When a power box is unplugged from its host, the connector in its back still holds live 240 V sockets. Design a shutter that the technician closes by hand and that stays with the box.

Datum: midpoint of two M3 pan-head screws in the back, 70 mm apart on a level line. They have 6 mm toothed washers and can be slackened two turns but not removed; washer and head together take 3 mm. The connector's opening is 57 x 25 mm, centred 20 mm below the datum, and must be completely free in use. The back extends 37.1 mm above the datum and 44.1 mm below it.

The host leaves 5 mm behind the back, screw heads included. The shutter must be earthed through its fixings. Indoors, 2,000 a year.

With 5 mm of depth and 3 mm taken by screw and washer, a flat sliding plate fits where a hinged one would not. Steel of 1.2 mm brings the stack to 4.2 mm.

The plate is 82 x 40 mm. Open, its lower edge is 5 mm below the screws, 2.5 mm clear of the opening. It slides down 30 mm and then covers the opening with 2.5 mm to spare below and 12.5 mm at each side. Raised, it ends 2.1 mm under the back's top edge.

Two upright slots, 33 x 3.8 mm, guide it on the screws. Their length less the 3 mm screw is the 30 mm travel, so the slot ends are the stops. A 24 x 6 mm slot near the top gives a fingertip hold.

It is laser-cut from galvanised steel and left bare, so that the toothed washers bite into zinc and earth it. Corners have 2 mm radii for the hand.

CAD program (CadQuery, mm):

```python
"""Shield."""

import cadquery as cq

T = 1.2
M3_LOOSE = 3.8
DOCK_EARS = (-35, 35)
SHIELD_W = 82
SHIELD_H = 40
SHIELD_TRAVEL = 30
SHIELD_BELOW, SHIELD_R, SHIELD_GRIP, SHIELD_GRIP_Z = 5, 2, (24, 6), 28

result = (
    cq.Workplane("XY")
    .center(0, SHIELD_H / 2 - SHIELD_BELOW)
    .rect(SHIELD_W, SHIELD_H)
    .extrude(T)
    .edges("|Z")
    .fillet(SHIELD_R)
)

slots = (
    cq.Workplane("XY")
    .pushPoints([(x, SHIELD_TRAVEL / 2) for x in DOCK_EARS])
    .slot2D(SHIELD_TRAVEL + 3, M3_LOOSE, 90)
    .extrude(T)
)

# finger grip
grip = cq.Workplane("XY").center(0, SHIELD_GRIP_Z).slot2D(*SHIELD_GRIP).extrude(T)

result = result.cut(slots).cut(grip)
```
